Under each work shoe of a powered suit lies a 4 mm aluminium foot plate, and this part is what touches the ground. Apart from the tabs that fold up at its edges, the plate's flat underside runs from 72 mm behind the ankle to 135 mm ahead of it. It is 104 mm wide from 48 mm ahead of the ankle to the toe end, tapers to 88 mm at the heel, and is symmetrical about its long axis. Its corners have radii of 36 mm at the heel and 24 mm at the toe. A wearer with suit and load can put 1,300 N on one foot. The ground may be soil, wet grass, stones or concrete. Twenty are needed a year.

Bare aluminium would slip on wet concrete and be scored by stones, so the plate gets a rubber sole cut from 6 mm sheet. No mould is needed for twenty pieces.

The outline is exactly the plate's, without its tabs. A smaller sole would leave more metal edge to catch, and a larger one would peel at its rim. As that outline is symmetrical, one shape fits both feet.

The area is about 20,000 mm², so 1,300 N presses on the upper face with only 0.065 MPa. The thickness serves to take stones and wear. The upper face is plain and glued over its whole area, with no screw heads to wear through to.

The lower face has grooves 3 mm deep and 6 mm wide, every 18 mm both along and across. On soil and wet grass smooth rubber has no edges to bite with, and a loaded wearer could slip and fall. Soling sheet is also sold with a tread, but a hot blade for regrooving tyres cuts these grooves into plain sheet without a mould. They too are symmetrical about the long axis. The blocks between them keep about 9,300 mm² and press with 0.14 MPa, which is still little, and 3 mm of rubber is left above the grooves. Its grip in mud is still the weak point and needs a trial.

The part in build123d (millimetres):

```python
"""Sole."""

import math
from collections import namedtuple
from build123d import *

PITCH = {3: 0.5, 4: 0.7, 5: 0.8, 6: 1, 8: 1.25}
TAP_DRILL = {3: 2.5, 4: 3.3, 5: 4.2, 6: 5, 8: 6.8}
CLEARANCE = {3: 3.4, 4: 4.5, 5: 5.5, 6: 6.6, 8: 8.5}
SUNK_HEAD = 2.24  # ISO 10642, times the thread
DRILL_POINT = 118
LEAD_IN = 0.5
UP = (0, 0, 1)
Bend = namedtuple("Bend", "start end angle radius rolled", defaults=[False])  # the flange lies left of start -> end
Blank = namedtuple("Blank", "flat t bends base plane", defaults=[(), (0, 0), Plane.XY])
SOLE_T = 6
FOOT_W = 104
HEEL_X = -72
TOE_X = 135
TREAD_W, TREAD_DEPTH, TREAD_PITCH = 6, 3, 18  # grooves for soil and wet grass, cut with a hot blade


def corners(path, closed=False):
    """For each point of a path of (x, y[, radius]): where its rounding begins and ends, and the turn there (left is positive)."""
    spots, found = [Vector(p[0], p[1]) for p in path], []
    for k, here in enumerate(spots):
        if not closed and k in (0, len(spots) - 1):
            found.append((here, here, 0))
            continue
        come, go = (here - spots[k - 1]).normalized(), (spots[(k + 1) % len(spots)] - here).normalized()
        turn = math.atan2(come.cross(go).Z, come.dot(go))
        back = (path[k][2] if len(path[k]) > 2 else 0) * math.tan(abs(turn) / 2)
        found.append((here - come * back, here + go * back, math.degrees(turn)))
    return found


def outline(path):
    """The face inside a closed path of (x, y[, corner radius])."""
    found, edges = corners(path, closed=True), []
    for point, (a, b, _), (following, _, _) in zip(path, found, found[1:] + found[:1]):
        if (b - a).length > 1e-6:
            edges.append(Edge.make_tangent_arc(a, Vector(point[0], point[1]) - a, b))
        if (following - b).length > 1e-6:
            edges.append(Edge.make_line(b, following))
    face = Face(Wire(edges))
    return face if face.normal_at().Z > 0 else -face


def chamfered(section):
    """The points of a section of (radius, z[, chamfer]), with its chamfers cut."""
    points = []
    for k, (r, z, *size) in enumerate(section):
        for other in (section[k - 1], section[(k + 1) % len(section)]) if size else ():
            step = (Vector(other[0], other[1]) - Vector(r, z)).normalized() * size[0]
            points.append((r + step.X, z + step.Y))
        points += [] if size else [(r, z)]
    return points


def half_section(section):
    """A turned piece's half section, ready to revolve about z."""
    return Plane.XZ * outline(chamfered(section))


def drilled_depth(holes):
    """How far the drill's full diameter goes: past the thread or the reamer in a blind hole."""
    return holes.depth + (0 if holes.through else {"tap": 3 * PITCH.get(holes.d, 0), "ream": 1}.get(holes.kind, 0))


def drill_size(holes):
    return {"tap": TAP_DRILL.get(holes.d), "sunk": CLEARANCE.get(holes.d), "ream": round(holes.d - 0.2, 1)}.get(holes.kind, holes.d)


def drill(*patterns):
    """Takes hole patterns out of the piece that is being built."""
    for holes in patterns:
        r, core, deep = holes.d / 2, drill_size(holes) / 2, drilled_depth(holes)
        if holes.kind == "lead":
            wall = [(r + LEAD_IN, 0), (0, r + LEAD_IN)]
        elif holes.kind == "sunk":
            wall = [(r * SUNK_HEAD, 0), (core, r * SUNK_HEAD - core), (core, deep), (0, deep)]
        elif holes.through or holes.kind == "flat":
            wall = [(r, 0), (r, deep), (0, deep)]
        else:
            wall = [(r, 0), (r, holes.depth), *([(core, holes.depth), (core, deep)] if core < r else []), (0, deep + core / math.tan(math.radians(DRILL_POINT / 2)))]
        cutter = Solid.revolve(half_section([(0, 0), *wall]), 360, Axis.Z)
        add([Plane(place, z_dir=holes.way) * cutter for place in holes.places], mode=Mode.SUBTRACT)


def k_factor(bend, t):
    return 0.38 if bend.radius <= t else 0.43 if bend.radius <= 3 * t else 0.5


def allowance(angle, radius, t):
    return math.radians(abs(angle)) * (radius + k_factor(Bend(0, 0, angle, radius), t) * t)


def folds(blank):
    """Each bend's zone in the flat, and where the panels before and after it come to lie. Bends are listed from the base outward."""
    zones = []
    for bend in blank.bends:
        a, b = Vector(bend.start), Vector(bend.end)
        across = Vector(UP).cross(b - a).normalized() * allowance(bend.angle, bend.radius, blank.t)
        zones.append((a - across / 2, b - across / 2, across))
    strips = [Face(Wire.make_polygon([a, b, b + across, a + across])) for a, b, across in zones]
    panels = blank.flat.cut(*strips).faces() if strips else [blank.flat]
    nearest = lambda point: min(range(len(panels)), key=lambda k: panels[k].distance_to(point))
    places, hinges = {nearest(Vector(blank.base)): blank.plane.location}, []
    for bend, (a, b, across) in zip(blank.bends, zones):
        hinge = Axis(a + Vector(0, 0, blank.t + bend.radius if bend.angle > 0 else -bend.radius), b - a)
        before = places[nearest((a + b) / 2)]
        places[nearest((a + b) / 2 + across)] = before * Pos(hinge.position) * Location((0, 0, 0), hinge.direction, bend.angle) * Pos(-hinge.position - across)
        hinges.append((a, b, hinge if bend.angle > 0 else Axis(hinge.position, a - b), abs(bend.angle), before))
    return [(panels[k], place) for k, place in places.items()], hinges


def folded(blank):
    """The solid that a flat blank gives when it is bent."""
    (panels, hinges), rise = folds(blank), Vector(0, 0, blank.t)
    parts = [place * Solid.extrude(panel, rise) for panel, place in panels]
    parts += [place * Solid.revolve(Face(Wire.make_polygon([a, b, b + rise, a + rise])), angle, hinge) for a, b, hinge, angle, place in hinges]
    return parts[0].fuse(*parts[1:], tol=1e-4).clean() if hinges else parts[0]


def plain(blank, *holes):
    """A piece that is cut from sheet, bent and drilled."""
    with BuildPart() as piece:
        add(folded(blank))
        drill(*holes)
    return piece.part


def sole_path():
    """About the ankle, for a work shoe of 280, whose toe bends in front of it."""
    y = FOOT_W / 2
    return [(HEEL_X, 8 - y, 36), (48, -y, 200), (TOE_X, -y, 24), (TOE_X, y, 24), (48, y, 200), (HEEL_X, y - 8, 36)]


def sole_blank():
    return Blank(outline(sole_path()), SOLE_T)


def make_sole():
    """Its lower face is z = 0. The grooves are set out from its middle, so that it fits both feet and no slivers stand at heel and toe."""
    middle, length = (HEEL_X + TOE_X) / 2, TOE_X - HEEL_X
    with BuildPart() as sole:
        add(plain(sole_blank()))
        with Locations([(middle + TREAD_PITCH * k, 0) for k in range(-5, 6)]):
            Box(TREAD_W, FOOT_W + 2, 2 * TREAD_DEPTH, mode=Mode.SUBTRACT)
        with Locations([(middle, TREAD_PITCH * k) for k in range(-2, 3)]):
            Box(length + 2, TREAD_W, 2 * TREAD_DEPTH, mode=Mode.SUBTRACT)
    return sole.part


result = make_sole()
```
